Two of these hold a game controller at a table's edge, on tops 15 to 40 mm thick whose underside is free for 55 mm; x runs forward from the case's rear edge, z up from its flat underside, in mm. The case offers a tapered socket, 10.2 wide and 9.5 deep with a 15 mm mouth, at x = 26, a pocket 23.4 wide and 10 high from x = 93 with a ledge at x = 110.5 to 113.5 whose top is at z = 4, and a slot at z = 47.9 to 52.1 in a rear wall that runs from x = 0 at the top to -1 at z = 27, 0.5 at z = 18.5 and 8 at the underside; it is hooked on at 20 degrees and swung home, and a hand may press it down with 100 N at x = 98.5. An M20 × 2.5 hand screw with a 39.4 mm knob presses up on the table with 500 N, and a bolt 18.8 wide and 3.6 thick slides 7 mm at z = 48 under a lid, pushed by a 5.5 mm spring that ends at x = -38; four 2.2 mm tapping screws hold the lid, at x = -42.5 and -12.5, 13.5 mm either side of the middle; 60,000 a year.

The frame is a C with a long arm. The screw's 500 N acts 27 mm from the throat and bends the jaws with 13.5 N m, so I mould it in glass-filled nylon, PA6-GF30. The throat is 46 mm high, and the upper jaw's root has a 2.5 mm radius to ease the stress.

Solid, it would sink and warp. The arm is therefore a 3 mm plate with ribs below, the spine is ribbed from the front, and the upper jaw is a trough that houses the bolt and its spring.

The arm bears under the case to x = 110, so the hand's 100 N lands on it. Its end carries a hook 3 mm thick that passes 0.1 above the ledge. The peg is 10 mm at its foot, tapered by 5 degrees and pointed, so it enters while the frame swings.

A 26 mm boss gives the screw 13.1 mm of thread, or 5.2 turns, tapped after moulding. Slides form the throat and the spine's pockets.

The part in FreeCAD (millimetres):

```python
"""Clamp frame."""

import FreeCAD as App
import Part
from FreeCAD import Vector
from math import atan2, degrees, radians, tan

DRAFT, FINE_DRAFT, FAR = 1, 0.6, 250
PLAY = 0.2
HEIGHT = 60
SPLIT = 27
BAND = 18.5
RIB = 1.5
CLAMP_HALF = 21
HEEL = (10, -20)
JAW_TOP, JAW_UNDER, JAW_BEND, ANVIL, THROAT_X, ARM_END = 59.3, 44, -41.3, -2, -14.5, 110
THROAT = [(-59, -2.7), (THROAT_X, ANVIL), (THROAT_X - 1, JAW_UNDER), (-54.3, 45.3)]
FRAME_SIDE = THROAT + [(-53.7, 54), (JAW_BEND, JAW_TOP), (-3.5, JAW_TOP), (-1.5, SPLIT), (0, BAND), (7.5, 0),
                       (ARM_END, 0), (ARM_END, -5.5), HEEL, (THROAT_X, HEEL[1]), (-58.5, -7.5)]
FRAME_END = [(20.7, HEEL[1]), (CLAMP_HALF, ANVIL), (20, JAW_TOP)]
THROAT_R, JAW_R = (1, 2.5), 0.8  # the root of the upper jaw is rounded more fully, for the clamping force
CHANNELS, SPINE_X, SPINE_Z = [(-17.2, -12.4), (-9.6, -1.4), (1.4, 9.6), (12.4, 17.2)], -11, (10, JAW_UNDER)
PEG_X, PEG_D, PEG_H, PEG_DRAFT, LEAD_IN = 26, 10, 9, 5, 2.5
LEDGE = 4
TOE_HALF = 11.5
TOE_T = 3
TOE_L = 5.5
POCKET_H = 10
SNUG = 0.1
SCREW_X = -41.5
SCREW_D = 20
LOBE_R = 4.5
LOBE_AT = 15.2
NUT_D = 26
NUT_END = -15.5
JAW_SCREWS = [(x, y) for x in (-42.5, -12.5) for y in (-13.5, 13.5)]
JAW_IN_X = (-51.5, -6.3)
JAW_IN_Y = 17.7
JAW_FLOOR = 48
JAW_BOSS = 56.3
BOLT_HALF = 9.4
BOLT_TOP = 51.6
SPRING_WALL = -38


def both_sides(points):
    return points + [(-u, v) for u, v in reversed(points)]


def prism(plane, points, half):
    """An outline on a plane, extruded to both sides."""
    if plane == "XZ":
        corners = [Vector(u, -half, v) for u, v in points]
        way = Vector(0, 2 * half, 0)
    else:
        corners = [Vector(-half, u, v) for u, v in points]
        way = Vector(2 * half, 0, 0)
    return Part.Face(Part.makePolygon(corners + corners[:1])).extrude(way)


def block(u, v, w, draft=DRAFT, plane="XY"):
    """A rectangle u by v at the level w[0], which narrows by its draft toward w[1]."""
    (u0, u1), (v0, v1) = sorted(u), sorted(v)
    inset = abs(w[1] - w[0]) * tan(radians(draft))
    (w0, a), (w1, b) = sorted([(w[0], 0), (w[1], inset)])
    wedge = Part.makeWedge(v0 + a, w0, u0 + a, u0 + b, v0 + b, v1 - a, w1, u1 - a, u1 - b, v1 - b)
    # a wedge narrows along its Y: a turn about the space diagonal brings that to Z, a second one to X
    return wedge.rotated(Vector(0, 0, 0), Vector(1, 1, 1), 120 if plane == "XY" else 240)


def pins(places, d, z, draft=DRAFT):
    """Round bosses or holes, d across at z[0], which narrow by their draft toward z[1]."""
    height, way = abs(z[1] - z[0]), Vector(0, 0, z[1] - z[0])
    solids = []
    for x, y in places:
        foot = Vector(x, y, z[0])
        if draft:
            solids.append(Part.makeCone(d / 2, d / 2 - height * tan(radians(draft)), height, foot, way))
        else:
            solids.append(Part.makeCylinder(d / 2, height, foot, way))
    return Part.makeCompound(solids)


def around(middle, size):
    return middle - size / 2, middle + size / 2


TOE_UNDER = [(ARM_END, 0), (ARM_END + 0.1, LEDGE + SNUG), (ARM_END + TOE_L - 2, LEDGE + SNUG), (ARM_END + TOE_L, LEDGE + SNUG + 1)]
bore = SCREW_D
draft = 0

low, top, tip = HEEL[1] - 1, LEDGE + SNUG + TOE_T, ARM_END + TOE_L

# the ribbed underside
ceiling = prism(
    "XZ", [(-FAR, low), (FAR, low), (FAR, -3), (5.5, -3), (1.5, SPINE_Z[0] - 3), (-FAR, SPINE_Z[0] - 3)], FAR
)
pockets = []
for y in CHANNELS:
    for x in ((SPINE_X, 57), (59.5, ARM_END - 3)):
        pockets.append(block(x, y, (low, SPINE_Z[0]), FINE_DRAFT).common(ceiling))
for y in CHANNELS:
    pockets.append(block((SCREW_X + RIB, THROAT_X), y, (low, ANVIL - 3.5), FINE_DRAFT))
pockets.append(block((-56, SCREW_X - RIB), (CHANNELS[0][0], CHANNELS[-1][1]), (low, ANVIL - 3.5), FINE_DRAFT))

# hooks over a ledge in the case's floor and holds the front down
toe = prism(
    "XZ",
    [(ARM_END - 3.5, 0), *TOE_UNDER, (tip - 0.1, top - 1), (tip - 2, top), (ARM_END - 1.5, top), (ARM_END - 3.3, top - 2)],
    FAR,
).common(block((PEG_X, tip + 0.5), around(0, 2 * TOE_HALF), (0, POCKET_H)))
slant = degrees(atan2(tip + 0.5 - ARM_END, LEAD_IN))
for side in (-1, 1):
    toe = toe.common(
        block((-FAR, 0), (-FAR, FAR), (0, POCKET_H))
        .rotated(Vector(0, 0, 0), Vector(0, 0, 1), side * slant)
        .translated(Vector(ARM_END, side * TOE_HALF, 0))
    )

p = prism("XZ", FRAME_SIDE, FAR)
for (x, z), radius in zip(THROAT[1:], THROAT_R):
    corner = Vector(x, 0, z)
    p = p.makeFillet(radius, [min(p.Edges, key=lambda e: e.CenterOfMass.distanceToPoint(corner))])
p = p.common(prism("YZ", both_sides(FRAME_END), FAR)).removeSplitter()
p = p.makeFillet(
    JAW_R, [e for e in p.Edges if abs(e.CenterOfMass.y) > JAW_IN_Y and e.CenterOfMass.z > JAW_FLOOR]
)
p = p.cut(pockets)
for y in CHANNELS:
    p = p.cut(block(y, SPINE_Z, (8, SPINE_X), FINE_DRAFT, "YZ"))
p = p.cut(pins([(SCREW_X, 0)], 2 * (LOBE_AT + LOBE_R) + 2, (low, NUT_END)))
p = p.fuse(pins([(SCREW_X, 0)], NUT_D, (ANVIL - 3, NUT_END)))
p = p.cut(pins([(SCREW_X, 0)], bore, (NUT_END, ANVIL), draft))
p = p.fuse(toe)

# the pointed peg
p = p.fuse(pins([(PEG_X, 0)], PEG_D, (0, PEG_H - LEAD_IN), PEG_DRAFT))
p = p.fuse(
    pins([(PEG_X, 0)], PEG_D - 2 * (PEG_H - LEAD_IN) * tan(radians(PEG_DRAFT)), (PEG_H - LEAD_IN, PEG_H), 45)
)
p = p.cut(pins([(PEG_X, 0)], 3, (PEG_H, 0)))

# the latch's room in the upper jaw: spring nest, bosses, and guides that carry on the spine's ribs
p = p.cut(block(JAW_IN_X, around(0, 2 * JAW_IN_Y), (HEIGHT, JAW_FLOOR)))
p = p.cut(block((SPINE_X, 5), around(0, 2 * BOLT_HALF + 0.8), (HEIGHT, JAW_FLOOR)))
ribs = (JAW_FLOOR, BOLT_TOP + 1.5)
p = p.fuse(block((SPRING_WALL - 2, SPRING_WALL), around(0, 2 * BOLT_HALF + 2), ribs))
for side in (-1, 1):
    guide = (side * (BOLT_HALF + PLAY), side * (BOLT_HALF + 3.4))
    p = p.fuse(block((JAW_IN_X[0] - 1, JAW_BEND), guide, ribs))
    p = p.fuse(block((JAW_BEND - 1, JAW_IN_X[1] + 1), guide, (JAW_FLOOR, JAW_BOSS)))
    p = p.fuse(block((SPRING_WALL - 1, SPRING_WALL + 7), (side * 3, side * 4.6), ribs))
p = p.fuse(pins(JAW_SCREWS, 5.2, (JAW_FLOOR, JAW_BOSS)))
p = p.cut(pins(JAW_SCREWS, 1.8, (JAW_BOSS, JAW_FLOOR - 1), 0))

result = p.removeSplitter()
Part.show(result)
```
